A carriage drives itself along a fixed rack, and this gear is the link. Measure downward from the shoulder of the reducer's shaft.

The shaft is 14 h7, 30 long, with a 17 mm shoulder. It has a 5 × 5 × 25 key centred 15 down, standing 2 proud and fitted to the gear's keyway without play, and an M5 thread in its end for a countersunk screw, flush in a 20 mm washer 4 thick, which clamp the gear with 7 kN. The reducer's bearings must not be hammered or pressed on.

The rack is hardened, module 1, 20 degrees, straight toothed. It lies from 19.5 to 34.5 down, with its pitch line 16 from the shaft's axis. A floor lies 36.5 down, and nothing may touch it, washer and screw included.

Torque is 5.5 N m in steady work and 16.5 N m at peak, reversing at every stroke, two shifts a day.

With the pitch line 16 mm away, module 1 gives 32 teeth. At peak the tooth load is 16.5 / 0.016 = 1030 N. Over the rack's 15 mm, with a form factor of 0.36, the root sees about 190 MPa, and it reverses. I choose 16MnCr5, turned, hobbed and case hardened, for a tough core under hard flanks.

The teeth are 17 mm wide and cover the rack with 1 mm over on each side. A 26 mm hub carries the clamping force up to the shaft's shoulder. The whole gear is 35.5 mm long, 1 mm clear of the floor, and a recess 21 mm wide and 5 mm deep hides the washer and screw.

The 14 mm bore is ground after hardening so that the teeth run true, and it slides on by hand. Clamping alone holds about 8 N m, so the broached keyway takes the peaks.

The model, in CadQuery:

```python
"""Pinion. z = 0 is its lower end, with the recess; z runs up to the shaft's shoulder at 35.5."""

import math
import cadquery as cq

LEAD_IN = 0.5
MODULE, PRESSURE_ANGLE, BACKLASH = 1, 20, 0.05
PINION_TEETH = 32
PINION_W = 17
PINION_L = 35.5
PINION_HUB_D = 26
HUB_R = 0.8
PINION_R = MODULE * PINION_TEETH / 2
RECESS_D = 21
RECESS_DEPTH = 5
RECESS_R = 0.4
KEY_W = 5
KEYWAY_DEPTH = 2.3
KEYWAY_R = 0.5
SHAFT_D = 14
PINION_BORE = SHAFT_D


def gear_outline(module, teeth, thinning, addendum=1.0, dedendum=1.25):
    """Involute teeth, the first centred on +x."""
    angle = math.radians(PRESSURE_ANGLE)
    pitch_r = module * teeth / 2
    base_r, tip_r, root_r = pitch_r * math.cos(angle), pitch_r + addendum * module, pitch_r - dedendum * module
    foot_r = max(base_r, root_r)

    def polar(r, a):
        return r * math.cos(a), r * math.sin(a)

    def flank(r, tooth, side):
        roll = math.acos(min(base_r / r, 1))
        half = (math.pi * module / 2 - thinning) / (2 * pitch_r) + math.tan(angle) - angle - math.tan(roll) + roll
        return polar(r, 2 * math.pi * tooth / teeth + side * half)

    face = cq.Workplane("XY").moveTo(*flank(root_r, 0, -1))
    for k in range(teeth):
        if foot_r > root_r:
            face = face.lineTo(*flank(foot_r, k, -1))
        face = (
            face.threePointArc(flank(pitch_r, k, -1), flank(tip_r, k, -1))
            .threePointArc(polar(tip_r, 2 * math.pi * k / teeth), flank(tip_r, k, 1))
            .threePointArc(flank(pitch_r, k, 1), flank(foot_r, k, 1))
        )
        if foot_r > root_r:
            face = face.lineTo(*flank(root_r, k, 1))
        face = face.threePointArc(polar(root_r, 2 * math.pi * (k + 0.5) / teeth), flank(root_r, k + 1, -1))
    return face.close()


def keyway():
    top = SHAFT_D / 2 + KEYWAY_DEPTH
    return (
        cq.Workplane("XY")
        .box(top, KEY_W, PINION_L, centered=(False, True, False))
        .edges("|Z and >X")
        .fillet(KEYWAY_R)
    )


tip, hub, hole, recess, c = PINION_R + MODULE, PINION_HUB_D / 2, PINION_BORE / 2, RECESS_D / 2, LEAD_IN

# half section (radius, z), turned about z
blank = (
    cq.Workplane("XZ")
    .moveTo(recess + c, 0)
    .lineTo(tip - c, 0)
    .lineTo(tip, c)
    .lineTo(tip, PINION_W - c)
    .lineTo(tip - c, PINION_W)
    .lineTo(hub + HUB_R, PINION_W)
    .tangentArcPoint((hub, PINION_W + HUB_R), relative=False)
    .lineTo(hub, PINION_L - c)
    .lineTo(hub - c, PINION_L)
    .lineTo(hole + c, PINION_L)
    .lineTo(hole, PINION_L - c)
    .lineTo(hole, RECESS_DEPTH)
    .lineTo(recess - RECESS_R, RECESS_DEPTH)
    .tangentArcPoint((recess, RECESS_DEPTH - RECESS_R), relative=False)
    .lineTo(recess, c)
    .close()
    .revolve(360, (0, 0, 0), (0, 1, 0))
)

# everything outside the teeth
teeth = gear_outline(MODULE, PINION_TEETH, BACKLASH / 2, addendum=1.1).extrude(PINION_W)
gaps = cq.Workplane("XY").circle(tip + MODULE).extrude(PINION_W).cut(teeth)

result = blank.cut(gaps).cut(keyway())
```
